- Job: slide in a column's T-slot and keep a height carriage from tipping away from the column.
- Datum: the column's face. The slot's mouth is 8.2 mm wide through a 3 mm lip. Behind it the slot is 15 mm wide to a depth of 8 mm.
- The carriage's face lies 3 mm outside the datum. Two M4 screws, 20 mm apart along the slot's centre line, reach 10 mm beyond that face toward the column.
- Load: 120 N pulling away from the column, while the carriage moves slowly by hand over 125 mm.
- The carriage enters from the column's open top.
- Dry running on anodised aluminium, indoors. 80 a year.

The shoe must pull on the back of the lips and slide without grease, so it is milled from acetal. A mould would not pay for 80 a year.

It is a T, 36 mm long. The neck is 7.7 mm wide, which leaves 0.25 mm a side in the mouth. The flange is 14 mm wide and 4.5 mm thick. The neck stands 6.2 mm above the flange, against 6 mm of gap and lip, so the play is 0.2 mm.

The whole shoe is 10.7 mm high and ends 7.7 mm inside the column, just short of the slot's narrowing at 8 mm. The flange bears on 2.9 mm of lip at each side: 120 / (2 x 2.9 x 36) = 0.6 MPa, which is light for acetal.

Two M4 threads run through the full height, so the screws get 10 mm of thread in the plastic.

The model, in CadQuery:

```python
"""Hook shoe. z = 0 is the flange's inner end, 7.7 inside the column's face; z points out to the carriage, and x runs along the slot."""

import cadquery as cq

SIDES = (1, -1)  # of the shoe's middle, for the two screws
SLOT_LIP = 3
CARRIAGE_GAP = 3
SHOE_L = 36
SHOE_KEY = 7.7
SHOE_H = 10.7
SHOE_SCREW = 10
HOOK_W, HOOK_PLAY = 14, 0.2  # width of the flange, and its play behind the slot's lips


def shoe(width, flange):
    key = cq.Workplane("XY").box(SHOE_L, SHOE_KEY, SHOE_H, centered=(True, True, False))
    return (
        cq.Workplane("XY")
        .box(SHOE_L, width, flange, centered=(True, True, False))
        .union(key)
        .faces(">Z")
        .workplane(origin=(0, 0, 0))
        .pushPoints([(s * SHOE_SCREW, 0) for s in SIDES])
        .hole(4)
    )


HOOK_NECK = CARRIAGE_GAP + SLOT_LIP + HOOK_PLAY


def make_hook_shoe():
    return shoe(HOOK_W, SHOE_H - HOOK_NECK)


result = make_hook_shoe()
```
